Hand force reaches a tile cutter's head through this lever, which also locks the scoring stem by pressing on its flat with its inner end. Measured from that contact, the head has an M10 x 1.5 thread from 1.5 to 19.5 mm, then a plain 10.2 mm bore out to its countersunk mouth at 43.5 mm. The middle of the user's hand is to be 314 mm out, on a soft grip with a 9.7 mm bore, 100 mm deep. The hand presses sideways with up to 250 N, and the lever must not stay bent. It is screwed in and out by hand whenever the stem is reset, often with wet grit about. 30,000 are needed each year.

Bending decides the material. The bore supports the lever up to about 43 mm out, so the moment is 250 x 271 = 68,000 Nmm. A 10 mm rod has a section modulus of 98 mm³, which gives 690 MPa. Mild steel would stay bent; 42CrMo4, hardened and tempered to a yield of about 1,000 MPa, springs back. Zinc plating keeps off rust.

The rod is 361 mm long and keeps its stock diameter, so only the ends are turned. The inner end narrows to a 7.5 mm point with a cup 5 mm wide and 1.5 mm deep. Its rim bites into the stem's flat at any height. The M10 thread starts 4 mm behind the tip and is 20 mm long, and the plain rod beyond it fills the guide bore. The outer end has a 1 mm chamfer to enter the grip and a knurl to hold it.

The part in FreeCAD (millimetres):

```python
"""Lever. The origin is the cup point that clamps the stem; the M10 thread follows it, and a knurl holds the grip."""

import FreeCAD as App
import Part
from FreeCAD import Vector

LEVER_D = 10
LEVER_L = 361
POINT_D = 7.5
POINT_L = 4
CUP_D, CUP_RIM_D, CUP_DEPTH = 5, 5.6, 1.5  # the cup point bites the stem's flat at any height

r, point, rim = LEVER_D / 2, POINT_D / 2, CUP_RIM_D / 2
profile = [
    (0, CUP_DEPTH), (CUP_D / 2, 0), (rim, 0), (point, point - rim), (point, POINT_L), (r, POINT_L + r - point),
    (r, LEVER_L - 1), (r - 1, LEVER_L), (0, LEVER_L),
]
wire = Part.makePolygon([Vector(x, 0, z) for x, z in profile + profile[:1]])
lever = Part.Face(wire).revolve(Vector(0, 0, 0), Vector(0, 0, 1), 360)

result = lever
Part.show(result)
```
